Two million of these bodies a year hold the socket contact of a 1500 V solar cable connector and plug into its other half, outdoors at -40 to 85 °C. Measured from the shoulder where the gland nut stops, an M15×1.5 thread runs 3.5 to 11 mm rearward under a skirt with twelve ratchet teeth 15.5 mm across, and the rim takes an 11 mm spigot, 2 mm long with three 2 mm keys, over an 11.5×3 mm seal head; forward, an 8.1×4.5 mm weld-in collar ends at 14.2, the joint face is at 18 and the 4.8 mm contact (5.9 over barbs) ends at 37.5. The other half offers a 4 mm pin, a 9.7×5 mm mouth, an 8.1 mm bore with 7.2 mm flats, 23 mm deep, and beside the flats two passages, 5.75 to 7.6 mm off axis and 5.8 wide, opening into windows 6.3 to 11.7 mm from the face; the joint must seal with a 7×1.5 mm ring and hold 50 N.

Latching needs a resin that can bend and the collar needs one that welds, so I mould the body in flame-retardant polycarbonate. The rear is cored to a 12 mm sleeve and a 1.5 mm web to keep the walls even.

The nose is 7.9 mm with 7 mm flats, 22.5 mm long, and ends in a 3 mm lip with a 4.15 mm hole. The lip stops the contact and keeps fingers off it. At the nose's root a 7.4 mm groove gives the ring about a fifth of squeeze, and a 9.55 mm land behind it centres the joint.

Two arms taper from 1.2 mm at the root and carry hooks 0.65 mm high. Passing the 7.6 mm limit strains the root about 2.6%. At 25 N each the arm sees about 31 MPa. The catches lean back 15°, and the hooks' edges are chamfered for a release tool.

The model, in FreeCAD:

```python
"""Socket housing."""

import FreeCAD as App
import Part
from FreeCAD import Vector
from math import radians, sqrt, tan

BODY_D, SLEEVE_D, ARCH_D, CROWN_Z, CROWN_R = 18.5, 12, 14.6, 8.4, 10.8
RING_L, RIB, LAND_Z, POCKET_W, EDGE_R = 3, 1.8, 5.2, 14, 0.3
PAD_L, PAD_W, GATE_X, GATE_D, DIMPLE_D, DIMPLE_H = 6.4, 3.8, 4.5, 1, 2.6, 0.4
NECK_D, NECK_L, PAWL_Y, PAWL_Z, PAWL_T = 13.5, 3.5, 7.35, 3.65, 0.95
PAWL_L, PAWL_W, PAWL_GAP, PAWL_ROOM, PAWL_FOOT = 5.5, 2.3, 0.7, 0.8, 2.2  # the pawls stand free, so that they spring
WEB, DRAFT = 1.5, 0.6  # floor of the pockets, and degrees of draft
THREAD_D, PITCH, TAIL_L = 15, 1.5, 11  # M15 x 1.5
GLAND_D, GLAND_L, CHAMBER_D, SEAT_D = 11, 4.5, 8.6, 8.2  # seal mouth, crimp chamber and collar seat
BARB_ROOM_D, GUIDE_D, LIP_D, SOCKET_LIP_L = 6.4, 5, 4.15, 3  # room for the barbs, and the contact's front stop
PLAY = 0.3  # overtravel that lets the contact's barbs spring out past the collar
SOCKET_BODY_L, NOSE_D, NOSE_L, NOSE_FLATS, STEP_D, STEP_L = 18, 8, 22.5, 7, 9.2, 4.5
NOSE_FIT = 0.1  # clearance that comes off the nose's diameter
PILOT_D = 9.55  # the land behind the O-ring centres it in the mouth
ORING_X = 2.8
GROOVE_D, GROOVE_W = 7.4, 1.9  # the mouth squeezes the O-ring by a fifth
ARM_W, ARM_L, ARM_Y, ARM_T, TIP_Y, TIP_T = 5.2, 11, 6.15, 1.2, 6.65, 0.45
HOOK_X, HOOK_Y, HOOK_H, HOOK_LAND, ROOT_R = 6.8, 8.25, 0.65, 1.1, 0.4
RAKE = 15  # degrees by which hook and window lean back, so that a pull draws the hook in
LEAD_IN = 0.4
FLANGE_D = 12.8
KEYS, KEY_W, KEY_L = 3, 2, 1  # they keep the claw ring from turning with the nut
COLLAR_L = 4.5
SOCKET_L = 33
BAND_L = 5.1
BARB_X = 10
SOCKET_STOP_X = SOCKET_BODY_L + NOSE_L - SOCKET_LIP_L
SOCKET_HOME = SOCKET_STOP_X - SOCKET_L
SOCKET_COLLAR_X = SOCKET_HOME + BARB_X - PLAY
LEAN = tan(radians(RAKE))
TAPER = 2 * tan(radians(DRAFT))

O, X, Y, Z = Vector(0, 0, 0), Vector(1, 0, 0), Vector(0, 1, 0), Vector(0, 0, 1)


def polygon(points):
    """A closed wire through the points."""
    return Part.makePolygon(points + points[:1])


def half_section(*rows):
    """The face between the X axis and an outline of (x, diameter) rows, to revolve."""
    points = [Vector(rows[-1][0], 0, 0)]
    points += [Vector(x, d / 2, 0) for x, d in reversed(rows)]
    points += [Vector(rows[0][0], 0, 0)]
    return Part.Face(polygon(points))


def drafted(x0, x1, y0, y1, z, height, draft):
    """A block that stands on a rectangle at z and narrows upward by the draft."""
    d = height * tan(radians(draft))
    wedge = Part.makeWedge(x0, z, -y1, -y1 + d, x0 + d, x1, z + height, -y0, -y0 - d, x1 - d)
    return wedge.rotated(O, X, 90)


def cored(x0, x1, width, floor):
    """A drafted recess from above and from below, each down to a floor."""
    room = drafted(x0, x1, -width / 2, width / 2, -BODY_D / 2, BODY_D / 2 - floor, DRAFT)
    return [room, room.rotated(O, X, 180)]


def rounded_rectangle(x0, x1, width, r, z):
    """A wire at height z, centred on the X axis."""
    y = width / 2 - r
    corners = ((x1 - r, y, 0), (x0 + r, y, 90), (x0 + r, -y, 180), (x1 - r, -y, 270))
    arcs = [Part.makeCircle(r, Vector(cx, cy, z), Z, a, a + 90) for cx, cy, a in corners]
    edges = []
    for i, arc in enumerate(arcs):
        edges += [Part.makeLine(arcs[i - 1].Vertexes[-1].Point, arc.Vertexes[0].Point), arc]
    return Part.Wire(edges)


def pawl_room():
    """The recess in the neck in which the pawl on +Y stands, open toward +Z"""
    y = PAWL_Y - PAWL_T - PAWL_ROOM
    return drafted(-0.1 - PAWL_W - 2 * PAWL_GAP, -0.1, y, y + NECK_L, PAWL_Z - PAWL_L, NECK_D / 2, -DRAFT)


def pawl():
    """A blade along the neck's side. It trails over the nut's ratchet on tightening, and butts against it on loosening."""
    reach, z = PAWL_GAP + PAWL_W, PAWL_Z - PAWL_L
    foot = Part.makeCylinder(THREAD_D / 2, 2 * reach, Vector(-reach, 0, 0), X)
    foot = foot.common(Part.makeBox(2 * reach, THREAD_D, PAWL_FOOT, Vector(-reach, 0, z - PAWL_FOOT)))
    blade = drafted(-reach, -PAWL_GAP, PAWL_Y - PAWL_T, PAWL_Y, z, PAWL_L, DRAFT)
    return foot.fuse(blade).removeSplitter()


def key_notches():
    """In the tail's rim, for the claw ring's keys"""
    width = KEY_W + 0.2
    notch = Part.makeBox(KEY_L + 0.2, 3, width, Vector(-TAIL_L, FLANGE_D / 2 - 1.5, -width / 2))
    return [notch.rotated(O, X, 90 + i * 360 / KEYS) for i in range(KEYS)]


def barrel(length, pockets):
    """A round body cored down to its sleeve, arched ribs, a gate pad, pawls and a threaded tail."""
    body = half_section((0, BODY_D), (length, BODY_D)).revolve(O, X, 360)
    body = body.cut(cored(RING_L, length + 1, BODY_D, LAND_Z))
    arch = half_section((pockets[-1][1] - 1, ARCH_D), (length, ARCH_D)).revolve(O, X, 360)
    body = body.fuse(arch).removeSplitter()
    for span in pockets:
        body = body.cut(cored(*span, POCKET_W, WEB / 2))
    sleeve = half_section((0, SLEEVE_D), (length, SLEEVE_D)).revolve(O, X, 360)
    body = body.fuse(sleeve).removeSplitter()

    # gate pad
    height = CROWN_Z + 0.5
    d = height * tan(radians(2))
    pad = Part.makeLoft([rounded_rectangle(0, PAD_L, PAD_W, 0.8, 0),
                         rounded_rectangle(d, PAD_L - d, PAD_W - 2 * d, 0.8 - d, height)], True, True)
    body = body.fuse(pad).removeSplitter()

    # the rear ring is crowned flatter than its sides
    w = sqrt(CROWN_R ** 2 - (CROWN_R - CROWN_Z) ** 2)
    left, right = Vector(0, -w, 0), Vector(0, w, 0)
    crown = Part.Wire([Part.Arc(right, Vector(0, 0, CROWN_Z), left).toShape(),
                       Part.Arc(left, Vector(0, 0, -CROWN_Z), right).toShape()])
    body = body.common(Part.Face(crown).extrude(X * length))

    # draft on both ends
    s = BODY_D * tan(radians(DRAFT))
    outline = [(0, 0), (s, -BODY_D), (length - s, -BODY_D), (length, 0), (length - s, BODY_D), (s, BODY_D)]
    ends = Part.Face(polygon([Vector(x, -BODY_D, z) for x, z in outline])).extrude(Y * (2 * BODY_D))
    body = body.common(ends).removeSplitter()

    rims = [e for e in body.Edges if isinstance(e.Curve, Part.Ellipse)]
    body = body.makeFillet(EDGE_R, [e for e in rims if e.CenterOfMass.x < 1
                                    or abs(e.Curve.MajorRadius - ARCH_D / 2) < 0.01])

    # the gate's stub, sunk in a dimple
    gate = Vector(GATE_X, 0, CROWN_Z - DIMPLE_H)
    body = body.cut(Part.makeCone(DIMPLE_D / 2 - DIMPLE_H, DIMPLE_D / 2 + DIMPLE_H, 2 * DIMPLE_H, gate))
    body = body.fuse(Part.makeCylinder(GATE_D / 2, DIMPLE_H, gate))

    tail = half_section((-TAIL_L, NECK_D), (PITCH / 2 - TAIL_L, THREAD_D), (-NECK_L - 0.5, THREAD_D),
                        (-NECK_L, NECK_D), (1, NECK_D)).revolve(O, X, 360)
    body = body.fuse(tail).removeSplitter()
    body = body.cut([pawl_room(), pawl_room().rotated(O, X, 180)] + key_notches())
    return body.fuse([pawl(), pawl().rotated(O, X, 180)]).removeSplitter()


def rear_bore(collar_x, stop_x, *lip):
    """Seal mouth, crimp chamber, collar seat, barb room and guide, then the rows of the front stop"""
    mouth_x, seat_x, guide_x = GLAND_L - TAIL_L, collar_x - COLLAR_L + 1, collar_x + BAND_L + 0.5
    return half_section((-TAIL_L, GLAND_D + LEAD_IN), (0.5 - TAIL_L, GLAND_D + 0.2), (mouth_x, GLAND_D),
                        (mouth_x, CHAMBER_D + TAPER * (seat_x - mouth_x)), (seat_x - 1, CHAMBER_D), (seat_x, SEAT_D), (collar_x, SEAT_D),
                        (collar_x, BARB_ROOM_D), (guide_x, GUIDE_D + TAPER * (stop_x - guide_x)), (stop_x, GUIDE_D), *lip)


def socket_bore():
    """It ends in a long lip, which keeps fingers from the socket and leads the pin in"""
    tip = SOCKET_STOP_X + SOCKET_LIP_L
    return rear_bore(SOCKET_COLLAR_X, SOCKET_STOP_X, (SOCKET_STOP_X, LIP_D), (tip - LEAD_IN, LIP_D), (tip, LIP_D + 2 * LEAD_IN))


def nose_section(d, flats):
    """The nose's keyed outline: round, with two flats."""
    y = flats / 2
    z = sqrt((d / 2) ** 2 - y ** 2)
    a, b, c, e = Vector(0, y, z), Vector(0, -y, z), Vector(0, -y, -z), Vector(0, y, -z)
    return Part.Face(Part.Wire([Part.Arc(a, Vector(0, 0, d / 2), b).toShape(), Part.makeLine(b, c),
                                Part.Arc(c, Vector(0, 0, -d / 2), e).toShape(), Part.makeLine(e, a)]))


def latch_arms():
    """Each has a raked catch behind a ramp; the hooks' edges are chamfered for the release tool's prongs."""
    sections = []
    w = ARM_W / 2
    for x, y, edge in ((-RIB, HOOK_Y, HOOK_H), (HOOK_X + HOOK_LAND, HOOK_Y, HOOK_H), (ARM_L, TIP_Y + TIP_T, TIP_T / 2)):
        c = edge - 0.05
        sections.append(polygon([Vector(x, y, c - w), Vector(x, y, w - c), Vector(x, y - c, w), Vector(x, c - y, w),
                                 Vector(x, -y, w - c), Vector(x, -y, c - w), Vector(x, c - y, -w), Vector(x, y - c, -w)]))
    envelope = Part.makeLoft(sections, True, True)

    outline = [(-1.1, ARM_Y - ARM_T / 2), (-0.1, ARM_Y - ARM_T / 2),
               (-0.1, ARM_Y), (HOOK_X, TIP_Y), (ARM_L + 1, TIP_Y), (ARM_L + 1, HOOK_Y + HOOK_H),
               (HOOK_X - 2 * LEAN * HOOK_H, HOOK_Y + HOOK_H), (HOOK_X, HOOK_Y - HOOK_H), (-0.1, ARM_Y + ARM_T),
               (-0.1, ARM_Y + 1.5 * ARM_T), (-1.1, ARM_Y + 1.5 * ARM_T)]
    arm = Part.Face(polygon([Vector(x, y, -ARM_W) for x, y in outline])).extrude(Z * (2 * ARM_W))
    roots = [Vector(-0.1, ARM_Y, 0), Vector(-0.1, ARM_Y + ARM_T, 0)]
    arm = arm.makeFillet(ROOT_R, [e for e in arm.Edges if any((e.CenterOfMass - p).Length < 0.01 for p in roots)])
    arm = arm.common(envelope).translated(X * SOCKET_BODY_L)
    return [arm, arm.rotated(O, X, 180)]


back, front = ORING_X - GROOVE_W / 2, ORING_X + GROOVE_W / 2
housing = barrel(SOCKET_BODY_L, [(RING_L, SOCKET_BODY_L - RIB)])
step = half_section((-1, PILOT_D), (back - 0.1, PILOT_D), (back, STEP_D), (back + 0.05, GROOVE_D),
                    (front - 0.05, GROOVE_D), (front, STEP_D), (STEP_L - 0.2, STEP_D),
                    (STEP_L, STEP_D - LEAD_IN)).revolve(O, X, 360)
housing = housing.fuse(step.translated(X * SOCKET_BODY_L)).removeSplitter()
nose = nose_section(NOSE_D - NOSE_FIT, NOSE_FLATS).extrude(X * (NOSE_L - STEP_L))
housing = housing.fuse(nose.translated(X * (SOCKET_BODY_L + STEP_L))).removeSplitter()
housing = housing.makeFillet(EDGE_R, [e for e in housing.Edges if e.CenterOfMass.x > SOCKET_BODY_L + NOSE_L - 0.01])
housing = housing.fuse(latch_arms()).removeSplitter()
housing = housing.cut(socket_bore().revolve(O, X, 360)).removeSplitter()

result = housing
Part.show(result)
```
